A companion robot has two stubby arms that people pose by hand. Design an arm's inner half, which carries the pivot. Datum: the pivot axis at the body's surface; out is positive.

- Body wall: 4.0 mm thick, with an 8.3 mm hole. A recess round it, 2.3 mm deep and 10.6 mm in radius, lets a 3 mm wide stop swing 30 degrees each way from straight down.
- Friction: behind the wall lie a 0.5 mm shim and an O-ring 8 x 1.5 mm, which should be squeezed by a fifth under an 11 mm washer.
- Arm's outer skin: an oval of 52 x 62 mm, its centre 15 mm below the pivot, starting at 5 mm with a 1.8 mm wall.
- Arm's cap: two screw bosses ending at 4.2 mm, on the pivot and 28 mm below it. They take 2.6 mm thread-forming screws, with heads 4.9 mm wide and 2.2 mm high.
- Load: a 30 N push anywhere on the arm.
- 40,000 a year.

Pivot, stop and skin can be one ABS moulding. The check is the stub: 30 N at the arm's lower end, 46 mm from the pivot, is 1380 N mm, and an 8 mm stub with a 3 mm hole has a section modulus of about 49 mm³, so it sees some 28 MPa. That leaves ABS little in hand and needs a test. A sharp corner at the stub's root would add a peak that the 28 MPa leaves out, and a crack would start there, so the root has a radius of 0.5 mm. That lowers the peak but doesn't remove it, so the test must load the root. The stop interrupts the radius at the bottom, and its own corners with the stub are still sharp. An outward push at the arm's lower end puts them in tension, so the test must include that push.

The radius makes the stub 9 mm wide at the wall's outer face, where the 8.3 mm hole would hold the arm off. The body's designer is asked for a 0.5 mm chamfer on the hole's edge there, which opens it to 9.3 mm.

The stub's length sets the friction: 4.0 for the wall, 0.5 for the shim and 1.2 for the squeezed ring make 5.7 mm. The washer then lands on the stub's end, so the ring is squeezed alike however hard the screw is turned.

A lug 3 mm wide and 2 mm high, reaching to a radius of 10.2 mm, swings in the recess and ends the travel.

The floor is 1.8 mm thick. A lip 1.5 mm high locates the outer skin. Bosses meet the cap's at 4.2 mm; the pivot screw passes the stub into one, and a second screw, sunk in a counterbore, keeps the cap from turning.

CAD program (CadQuery, mm):

```python
"""Pod base: the inner half of an arm, here called a pod. The pivot is at the origin, y up the arm and z out."""

import math
import cadquery as cq

DRAFT = 0.6
LEAST_DRAFT = 0.52
BOSS = 5.5
CLEAR = 2.9
POD_A, POD_B, POD_DROP, POD_FULL, POD_WALL = 26, 31, 15, 2.3, 1.8
POD_BASE = [(0, 3.5), (1, 2), (3, 0.5), (5, 0)]
POD_SCREW, POD_BOSS = (0, -28), 4.2
STUB_D = 8
STUB_ROOT_R = 0.5  # against cracks; a 0.5 mm chamfer on the wall's hole clears it
COLLAR_L = 3.9
LUG_W, LUG_R, LUG_H = 3, 10.2, 2
RING_GAP = 1.2
SHIM = (8, 14, 0.5)
SEAT_LEAN = 0.08
STUB_L = COLLAR_L + SEAT_LEAN + SHIM[2] + RING_GAP


def tan(degrees):
    return math.tan(math.radians(degrees))


def sin(degrees):
    return math.sin(math.radians(degrees))


def cos(degrees):
    return math.cos(math.radians(degrees))


def post(place, d, root, tip, draft=DRAFT):
    length = abs(tip - root)
    cone = cq.Solid.makeCone(
        d / 2 + length * tan(draft), d / 2, length, cq.Vector(*place, root), cq.Vector(0, 0, tip - root)
    )
    return cq.Workplane(obj=cone)


def hole(place, d, start, end):
    return cq.Workplane("XY", origin=(*place, start)).circle(d / 2).extrude(end - start)


def blend(rows, t):
    """The row at t, on smooth curves through the given rows."""
    def rate(k):
        a, b = rows[max(k - 1, 0)], rows[min(k + 1, len(rows) - 1)]
        return [(v - u) / (b[0] - a[0]) for u, v in zip(a, b)]
    k = max([0] + [i for i, row in enumerate(rows[:-1]) if row[0] <= t])
    h = rows[k + 1][0] - rows[k][0]
    s = (t - rows[k][0]) / h
    return [(1 + 2 * s) * (1 - s) ** 2 * a + s * (1 - s) ** 2 * h * p + s * s * (3 - 2 * s) * b + s * s * (s - 1) * h * q
            for a, b, p, q in zip(rows[k], rows[k + 1], rate(k), rate(k + 1))]


def steps(start, end, count):
    return [start + (end - start) * k / count for k in range(count + 1)]


def oval_point(a, b, full, angle):
    reach = (abs(cos(angle)) ** full + abs(sin(angle)) ** full) ** (-1 / full)
    return a * reach * cos(angle), b * reach * sin(angle)


def oval(a, b, full, z=0, y=0):
    points = [cq.Vector(*oval_point(a, b, full, angle), z) + cq.Vector(0, y, 0) for angle in steps(-90, 270, 32)[:-1]]
    return cq.Wire.assembleEdges([cq.Edge.makeSpline(points, periodic=True, parameters=list(range(33)))])


def pod_oval(height, inset):
    return oval(POD_A - inset, POD_B - inset, POD_FULL, height, -POD_DROP)


def pod_body(rows):
    """A pod's body between its first and last row."""
    return cq.Solid.makeLoft([pod_oval(*blend(rows, t)) for t in steps(rows[0][0], rows[-1][0], 6)])


top = POD_BASE[-1][0]
lip = cq.Solid.extrudeLinear(pod_oval(top, POD_WALL + 0.25), [], cq.Vector(0, 0, 1.5))  # locates the arm's outer skin
room = cq.Solid.makeLoft([pod_oval(POD_WALL, POD_WALL + 2), pod_oval(top + 1.5, POD_WALL + 1.35)])
lug = (
    cq.Workplane("XY")
    .center(0, -LUG_R / 2)
    .rect(LUG_W, LUG_R)
    .extrude(-LUG_H)
    .intersect(cq.Workplane("XY").circle(LUG_R).extrude(-LUG_H))
)

base = cq.Workplane(obj=pod_body(POD_BASE)).union(lip).cut(room)
base = base.union(post((0, 0), STUB_D - 0.1, 0, -STUB_L, draft=LEAST_DRAFT))
base = base.edges("%CIRCLE").edges(">Z").fillet(STUB_ROOT_R)
base = base.edges("<Z").chamfer(0.3)
base = (
    base.union(lug)
    .union(post((0, 0), BOSS + 1, POD_WALL, POD_BOSS))
    .union(post(POD_SCREW, BOSS + 3, POD_WALL, POD_BOSS))
    .cut(post((0, 0), CLEAR, POD_BOSS, -STUB_L))
    .cut(hole(POD_SCREW, BOSS, 0, POD_BOSS - POD_WALL))
    .cut(hole(POD_SCREW, CLEAR, 0, POD_BOSS))
)

result = base
```
